Two side members carry the welded frame of a benchtop glue robot on its four feet; this is one of them. Lengths run from the machine's front datum. Feet with M8 studs enter from below at 70 and 950 mm, reaching 14 mm above the base floor. Three cross members, each 30 mm wide, are welded on top at 150, 690 and 880 mm, with their undersides 40 mm above that floor. A column pad 80 mm wide is welded to the outer side at 690 mm. The walls leave room from 36 to 988 mm, and cables inside leave a width of 37 mm. Each member carries up to 450 N of dead weight, indoors. We need 400 a year.

The member is a beam between two feet 880 mm apart, and it needs flat faces for welding. I use rectangular mild steel tube, 30 x 40 x 1.5 mm, standing on its narrow side. That sets the cross members at the right height without packing.

With all 450 N at mid-span, the moment is 450 x 880 / 4 = 99,000 N mm. The section modulus is about 2,200 mm³, so the stress is 45 MPa and the sag about 0.7 mm.

The tube is sawn to 940 mm, which leaves 30 mm beyond each foot. A 1.5 mm wall holds little more than one turn of M8 thread, so the lower wall has two 11 mm holes for rivet nuts. They are drilled in a jig before welding. Paint follows once the frame is complete.

The part in CadQuery (millimetres):

```python
"""Long tube. Its front end is at y = 0, 40 mm behind the machine's front datum; z = 0 is its mid-height, 20 mm above the base floor."""

import cadquery as cq

TUBE_W = 30
TUBE_WALL = 1.5
LONG_H = 40
LONG_FROM, LONG_L, FOOT_YS = 40, 940, (70, 950)
FOOT_HOLE_D = 11


def box_tube(height, length):
    outer = cq.Workplane("XZ").rect(TUBE_W, height).extrude(-length).edges("|Y").fillet(2 * TUBE_WALL)
    inner = (
        cq.Workplane("XZ")
        .rect(TUBE_W - 2 * TUBE_WALL, height - 2 * TUBE_WALL)
        .extrude(-length)
        .edges("|Y")
        .fillet(TUBE_WALL)
    )
    return outer.cut(inner)


foot_holes = (
    cq.Workplane("XY", origin=(0, 0, -LONG_H / 2))
    .pushPoints([(0, y - LONG_FROM) for y in FOOT_YS])
    .circle(FOOT_HOLE_D / 2)
    .extrude(2 * TUBE_WALL)
)

result = box_tube(LONG_H, LONG_L).cut(foot_holes)
```
